An underwater glider has an auxiliary propeller for level legs at up to about 1 m/s. Please design the propeller itself. The motor drives it directly, with 0.8 N m at 700 rpm and 2 N m at peak.

Take the drive pin's axis as datum: 4 mm across, 24 long, square through the 12 mm shaft. The thruster's end face stands 7 mm ahead of it. Behind it the shaft stays 12 mm for 45 mm; its M10 right-hand end starts at 46. A nut 50 mm across clamps the hub from behind, and nothing else locks it. The motor can run either way.

Stay inside the 390 mm body diameter, so that the cradle and the deck don't reach the blades. Sea water, full ocean depth, sun on deck. We build four gliders a year with one each.

With a right-hand nut as the only lock, the blades are left-handed: driving ahead then tightens it.

Two blades of 220 mm diameter stay well inside the body. The pitch is 170 mm, which at 700 rpm advances 2.0 m/s, so the blades still bite at 1 m/s. The chord grows from about 37 mm at the hub to 50 at mid-blade and falls to 20 at the tip; the thickness falls from about 12 to 3 mm.

Twisted blades at four a year suit sintering from PA12 powder, with no mould; the piece is then sealed and painted.

The hub is 50 mm across and 50 long. It starts 3 mm ahead of the pin, 4 mm clear of the thruster, and ends 47 mm behind it, just past the start of the M10 end, so the nut clamps it. A slot 4.2 mm wide and 5 deep takes the pin. At 2 N m each end of the pin presses with 110 N on about 24 mm², under 5 MPa.

The part in CadQuery (millimetres):

```python
"""Propeller."""

from math import pi, sqrt
import cadquery as cq

HUB_D = 50
HUB_Z = 154
HUB_L = 50
DRIVE_PIN_Z = 157
PROP_D = 220
PROP_PITCH = 170
BLADE_ROWS = [(18, 34, 12), (40, 44, 9), (62, 50, 6.5), (84, 46, 5), (100, 35, 3.5), (PROP_D / 2, 20, 2.4)]  # radius, chord, thickness


def foil(plane, lead, trail, thick):
    """A symmetric four-digit section with a blunt trailing edge."""
    shares = (0.015, 0.06, 0.15, 0.3, 0.5, 0.75, 1)
    half = lambda s: 5 * thick * (0.2969 * sqrt(s) - 0.126 * s - 0.3516 * s ** 2 + 0.2843 * s ** 3 - 0.1036 * s ** 4) + 0.8 * s
    side = [(lead + s * (trail - lead), half(s)) for s in shares]
    return cq.Workplane(plane).spline([*side[::-1], (lead, 0), *[(x, -y) for x, y in side]]).close().val()


def make_propeller():
    """Two left-handed blades, so that driving ahead tightens the nut; the slot in the hub's front takes the drive pin.
    z = 0 is the hub's front face, and z points aft: the pin's axis lies along y at z = 3. HUB_Z and DRIVE_PIN_Z count from the thruster's forward end."""
    sections = [
        foil(cq.Plane(origin=(r, 0, HUB_L / 2), xDir=(0, -2 * pi * r, PROP_PITCH), normal=(1, 0, 0)), -chord / 2, chord / 2, thick)
        for r, chord, thick in BLADE_ROWS
    ]
    blade = cq.Workplane(obj=cq.Solid.makeLoft(sections))
    return (
        cq.Workplane("XY")
        .circle(HUB_D / 2)
        .extrude(HUB_L)
        .union(blade)
        .union(blade.rotate((0, 0, 0), (0, 0, 1), 180))
        .faces("<Z")
        .workplane(origin=(0, 0, 0))
        .hole(12.2)
        .cut(cq.Workplane("XY").box(4.2, 26, 2 * (DRIVE_PIN_Z + 2 - HUB_Z)))
    )


result = make_propeller()
```
